- Job: hold a small range-sensor board at the front of an indoor quadcopter, looking straight ahead, and close the gap in the body's nose.
- Datum: floor for heights, the body's flat front face for depth.
- Body: its front face runs from height 13.2 to 27.6, and the gap in it from 18.6 to 23.7.
- Sensor board: 8.2 x 7.1 x 0.8 mm, centred at height 18.85; its front face is 1.9 mm ahead of the datum face. The sensor on it is 4.9 x 2.5 mm, stands 1.56 mm forward and is centred at height 17.6.
- Frame: two bosses with their feet at height 23.7, 2.3 mm either side of centre and 2.4 mm behind the datum face, for 1.4 x 4 screws driven from below. The way in is 8.6 mm wide.
- Four 0.5 mm wires run back from the board between the screw heads.
- Propeller guards leave 10.8 mm of width.
- The aircraft flies into walls and falls 1.5 m.
- Yearly need 50,000, from moulds without side actions.

The view forward decides the mould's direction: if it opens along the flight axis, the sensor's opening and the pocket behind it both form without a side action. The material is ABS, injection moulded, with 1.0 mm walls; the four short grooves at the rounded edges leave 0.6 mm.

The box is 10.6 mm wide, just inside the guards, and open at the back so that the board goes in from behind onto two seats and the wires come out. Nothing clips the board in: it is glued to the seats. The opening is 5.8 x 3.0 mm at the sensor and widens toward the front, to keep its edges out of the view. A raised bezel puts the sensor's face about 1.1 mm below the surface, where a wall won't touch it.

A flat bracket, 8.4 mm wide and 1.2 mm thick, runs back under the frame's bosses. Round screw holes would lie across the mould's opening, so I make them 1.6 mm slots, open at the rear end. The front edges are rounded at 2.7 mm above and below.

The part in CadQuery (millimetres):

```python
"""Nose housing. It looks to -y, and z is the height above the floor; the body's front face lies at y = NOSE_Y, not at 0."""

import math
import cadquery as cq

DRAFT = 1.0
LEAN = math.tan(math.radians(DRAFT))
SIDES = (1, -1)
NOSE_Y = -39.4
CLEAR_D = 1.6
NOSE_SCREWS = [(s * 2.3, -37.0) for s in SIDES]  # the front sensor's wires pass between their heads
RANGE_HOLE = (5.8, 3.0)
NOSE_W, NOSE_FOOT, NOSE_TOP, NOSE_FRONT, NOSE_R, NOSE_WALL, NOSE_EDGE = 10.6, 13.6, 26.8, -42.7, 2.7, 1.0, 0.5
BEZEL, BEZEL_Y, EYE_Z, DIMPLE_X = (8.8, 5.6), -44.0, 17.6, 1.9
SHELF_Z, SHELF_T, BRACKET_W, BRACKET_END = 22.5, 1.2, 8.4, -35.3
BOARD_T = 0.8
RANGE_Y = -40.5
RANGE_BOARD = (8.2, 7.1)
RANGE_BOARD_Z = 18.85


def across(y, z=0):
    """The plane at y, with x and the height above z as its coordinates."""
    return cq.Workplane("XZ", origin=(0, y, z))


def both_sides(half):
    """A whole outline from its half at +x."""
    return [*half, *[(-x, y) for x, y in half[::-1]]]


def rounded_loft(back, back_size, front, front_size, radius):
    """A loft at the eye's height between two rounded rectangles, from y = back to y = front."""
    start = cq.Sketch().rect(*back_size).vertices().fillet(radius).reset()
    end = cq.Sketch().rect(*front_size).vertices().fillet(radius).reset()
    return across(back, EYE_Z).placeSketch(start, end.moved(cq.Location(cq.Vector(0, 0, back - front)))).loft()


def nose_body(inset, back):
    """The nose housing's body, or with an inset the room inside it; it tapers toward the front."""
    front, slope = NOSE_FRONT + inset, LEAN * (back - NOSE_FRONT - inset)
    side = [
        (back, NOSE_FOOT + inset),
        (back, NOSE_TOP - inset),
        (front, NOSE_TOP - inset - slope),
        (front, NOSE_FOOT + inset + slope),
    ]
    plan = both_sides([(NOSE_W / 2 - inset - slope - LEAN, front - 1), (NOSE_W / 2 - inset, back)])
    body = (
        cq.Workplane("YZ", origin=(-NOSE_W, 0, 0))
        .polyline(side)
        .close()
        .extrude(2 * NOSE_W)
        .edges("|X and <Y")
        .fillet(NOSE_R - inset)
        .intersect(cq.Workplane("XY").polyline(plan).close().extrude(NOSE_TOP))
    )
    if not inset:
        body = body.faces("<X or >X").edges("not >Y").fillet(NOSE_EDGE)
    return body


def eye_opening():
    return rounded_loft(
        NOSE_FRONT + NOSE_WALL + 0.1, RANGE_HOLE,
        BEZEL_Y - 0.1, (RANGE_HOLE[0] + 1.0, RANGE_HOLE[1] + 0.5),
        0.5,
    )


def make_nose_housing():
    bezel = rounded_loft(
        NOSE_FRONT + NOSE_WALL - 0.1, (BEZEL[0] + 1.4, BEZEL[1] + 0.35),
        BEZEL_Y, BEZEL,
        1.0,
    )
    nose = nose_body(0, NOSE_Y).union(bezel).cut(nose_body(NOSE_WALL, NOSE_Y + 1))

    # seats of the range board
    seats = (
        cq.Workplane("XY")
        .pushPoints([(s * (NOSE_W / 2 - 1.2), NOSE_FRONT + 0.6, RANGE_BOARD_Z) for s in SIDES])
        .box(1.4, RANGE_Y - BOARD_T - NOSE_FRONT - 0.6, RANGE_BOARD[1] - 1, centered=(True, False, True))
    )
    shelf = cq.Workplane("XY", origin=(0, NOSE_FRONT + 0.6, SHELF_Z)).box(
        NOSE_W - NOSE_WALL, NOSE_Y - NOSE_FRONT - 0.6, SHELF_T, centered=(True, False, False)
    )
    nose = nose.union(seats).union(shelf)

    # the bracket, with a slot for each screw
    thin = 0.04
    bracket = (
        across(BRACKET_END, SHELF_Z + SHELF_T / 2)
        .rect(BRACKET_W - 2 * thin, SHELF_T)
        .workplane(offset=BRACKET_END - NOSE_Y)
        .rect(BRACKET_W, SHELF_T)
        .loft()
    )
    slots = (
        cq.Workplane("XY", origin=(0, 0, SHELF_Z))
        .pushPoints([(x, y + 1.5) for x, y in NOSE_SCREWS])
        .slot2D(3 + CLEAR_D, CLEAR_D, 90)
        .extrude(SHELF_T)
    )
    nose = nose.union(bracket).cut(slots).cut(eye_opening())

    # two grooves over each rounded edge
    grooves = (
        across(NOSE_Y - 0.7)
        .pushPoints([(s * DIMPLE_X, z) for s in SIDES for z in (NOSE_TOP + 0.35, NOSE_FOOT - 0.35)])
        .slot2D(1.6, 1.2, 90)
        .extrude(3)
    )
    return nose.cut(grooves)


result = make_nose_housing()
```
